Front cover for the column of a pipetting machine, 150 a year. A head travels through it, and it holds the screen. Datum: bench z = 0, y = 0 under the head's middle.
- A trim frames it: recess x = ±110.8, top z = 546.8, corners 35.8 mm. The face behind the trim's lip runs at y = 79 up to z = 310, slopes to y = -36 at z = 410, then rises; both bends have a 45 mm radius. It starts at z = 89.
- Frame plate behind: face y = 106, with 3.9 mm holes at x = ±83, z = 125 and 280.
- The head's guard is 138 mm wide, from y = -49 to 76, top z = 525. On each side, screw heads at y = -18 and 62 stand out another 1.65 mm. It drops 168 mm on two arms (x = ±55 to ±67) that reach back through the panel. No finger may fit beside it.
- Screen unit: rear plane y = -50, centre z = 441, screwed on from inside at x = ±78, z = 383 and 495. Cables pass at x = ±78, z = 514.
- Wiped with 70% ethanol.

A large curved shell at 150 a year doesn't pay for a steel tool. It is vacuum cast in polyurethane from a soft mould, then painted. Walls are 3 mm, except in the hood's top, with 0.7° of draft toward the front.

The head's opening is 142 mm wide at the frame plate and widens forward with the draft. That leaves 2.4 to 3.9 mm on each side of the guard, too little for a finger. The guard's screw heads at y = 62 pass with only 0.9 mm. Vacuum casting holds about 0.3%, here 0.2 mm a side, so they stay clear. In the lower part, walls run from the opening back toward the frame plate and screen the column's inside from the channel.

A hood of 170 x 167 mm stands out to y = -50 and gives the screen a flat seat. It has four 3.4 mm screw holes and two slots for cables. Its front is open in the middle, so the guard can pass behind the screen. The opening also cuts into the hood's top and leaves 1.5 mm of it. That can still be cast, and it carries nothing, as the screen is screwed to the hood's sides.

Four 7 mm bosses reach the frame plate and take tapping screws from behind. Their holes stop 3 mm short of the face, which stays unbroken.

The part in CadQuery (millimetres):

```python
"""Front panel."""

from math import atan2, radians, tan
import cadquery as cq

HALF_W = 125
FRONT_Y = -106
BACK_Y = 256
TOP_Z = 561
WALL = 3
DRAFT = 0.7
TOP_R = 50
COLUMN_Y, BROW_Y = 99, -16  # front edge of the side panels, below and above the slope
KNEE_Z, BROW_Z = 319, 419  # ends of the slope
KNEE_R = 65
BROW_R = 25
TRIM_H = 22
TRIM_SPLIT_Z = 89  # the trim is parted behind the deck
PANEL_H, PANEL_INSET = TRIM_H - 2, 14.6  # the panel is bonded behind the trim's lip
WINDOW_W, WINDOW_Z, WINDOW_TOP_Z, WINDOW_R = 71, 158, 526.6, 12
CABLE_WAY, CABLE_WAY_X, CABLE_WAY_Z = (7, 14), 78, 514  # to the screen, beside the guard's path
HOOD_W, HOOD_Y, HOOD_Z, HOOD_TOP_Z, HOOD_R, HOOD_BLEND = 85, -50, 363, 530, 10, 4
HALO = 4
BEZEL_PAD = 0.5
UPRIGHT_Y = 106


def both(x, others):
    return [(s * x, v) for s in (-1, 1) for v in others]


CLEARANCE = {2.9: 3.4, 3: 3.4, 3.5: 3.9, 4: 4.5, 4.8: 5.3, 5: 5.5, 6: 6.6}

BOSSES, BEZEL_POSTS = both(83, (125, 280)), both(78, (383, 495))


def section(w, bottom, top, r, top_r):
    """A rectangle with its own corner radius below and above."""
    return (
        cq.Sketch()
        .push([(0, (bottom + top) / 2)])
        .rect(2 * w, top - bottom)
        .reset()
        .vertices("<Y")
        .fillet(r)
        .reset()
        .vertices(">Y")
        .fillet(top_r)
        .reset()
    )


def drafted(start, end, w, bottom, top, r, top_r):
    """A rounded block that widens by the draft from one y to the other."""
    more = abs(end - start) * tan(radians(DRAFT))
    near = section(w, bottom, top, r, top_r)
    far = section(w + more, bottom - more, top + more, r + more, top_r + more)
    return (
        cq.Workplane("XZ", origin=(0, start, 0))
        .placeSketch(near, far.moved(cq.Location((0, 0, start - end))))
        .loft()
    )


def cones(places, d, start, end, taper):
    """Tapered pins that run forward from one y to the other."""
    length = start - end
    cone = cq.Solid.makeCone(d / 2, d / 2 - length * tan(radians(taper)), length)
    return (
        cq.Workplane("XZ", origin=(0, start, 0))
        .pushPoints(places)
        .eachpoint(lambda at: cone.moved(at), True)
    )


SLOPE_SHIFT = tan(atan2(COLUMN_Y - BROW_Y, BROW_Z - KNEE_Z) / 2)


def slope(ahead):
    """Knee and brow of the column's front line (y, z, radius), so far ahead of the side panels' edge."""
    drop = ahead * SLOPE_SHIFT
    return [(COLUMN_Y - ahead, KNEE_Z - drop, KNEE_R - ahead), (BROW_Y - ahead, BROW_Z - drop, BROW_R + ahead)]


def behind(ahead):
    """All that lies behind that line."""
    knee, brow = slope(ahead)
    body = (
        cq.Workplane("YZ")
        .polyline([
            (COLUMN_Y - ahead, 0), knee[:2], brow[:2],
            (BROW_Y - ahead, TOP_Z), (BACK_Y, TOP_Z), (BACK_Y, 0),
        ])
        .close()
        .extrude(HALF_W, both=True)
    )
    for y, z, r in (knee, brow):
        body = body.edges(cq.selectors.NearestToPointSelector((0, y, z))).fillet(r)
    return body


def arch(inset, bottom):
    w, top, r = HALF_W - inset, TOP_Z - inset, TOP_R - inset
    return (
        cq.Workplane("XY", origin=(0, (FRONT_Y + BACK_Y) / 2, bottom))
        .box(2 * w, BACK_Y - FRONT_Y, top - bottom, centered=(True, True, False))
        .edges("|Y and >Z")
        .fillet(r)
    )


def window(more, top):
    """The head's way through the front panel, drafted toward the front."""
    w, z, r = WINDOW_W + more, WINDOW_Z - more, WINDOW_R + more
    return drafted(UPRIGHT_Y, HOOD_Y - 1, w, z, top, r, 2)


def hood(inset):
    r = HOOD_R - inset
    return drafted(HOOD_Y + inset, COLUMN_Y / 2, HOOD_W - inset, HOOD_Z + inset, HOOD_TOP_Z - inset, r, r)


# window walls, and bosses that reach the frame plate
ribs = (
    window(WALL, KNEE_Z + 16)
    .union(cones(BOSSES, 7, UPRIGHT_Y, COLUMN_Y / 2, -DRAFT))
    .intersect(behind(PANEL_H - 1))
)

bezel_posts = (
    cq.Workplane("XZ", origin=(0, HOOD_Y + 1, 0))
    .pushPoints(BEZEL_POSTS)
    .circle(7 / 2)
    .extrude(1 - WALL - BEZEL_PAD)
)

cable_ways = (
    cq.Workplane("XZ", origin=(0, HOOD_Y, 0))
    .pushPoints(both(CABLE_WAY_X, [CABLE_WAY_Z]))
    .rect(*CABLE_WAY)
    .extrude(-WALL)
    .edges("|Y")
    .fillet(2)
)

# from inside the hood: the screen comes off as a unit
bezel_screws = (
    cq.Workplane("XZ", origin=(0, HOOD_Y + WALL + BEZEL_PAD, 0))
    .pushPoints(BEZEL_POSTS)
    .circle(CLEARANCE[2.9] / 2)
    .extrude(BEZEL_PAD + WALL + HALO)
)

# the hood blends into the panel all round its foot
hood_foot = cq.selectors.BoxSelector(
    (-HOOD_W - 10, HOOD_Y + 10, HOOD_Z - 13),
    (HOOD_W + 10, COLUMN_Y / 2 + 10, HOOD_TOP_Z + 10),
    boundingbox=True,
)

result = (
    behind(PANEL_H)
    .intersect(arch(PANEL_INSET, TRIM_SPLIT_Z))
    .union(hood(0))
    .edges(hood_foot)
    .fillet(HOOD_BLEND)
    .cut(behind(PANEL_H - WALL))
    .cut(hood(WALL))
    .union(ribs)
    .union(bezel_posts)
    .cut(window(0, WINDOW_TOP_Z))
    .cut(cones(BOSSES, 2.9, UPRIGHT_Y, COLUMN_Y - PANEL_H + WALL, 0.55))
    .cut(cable_ways)
    .cut(bezel_screws)
)
```
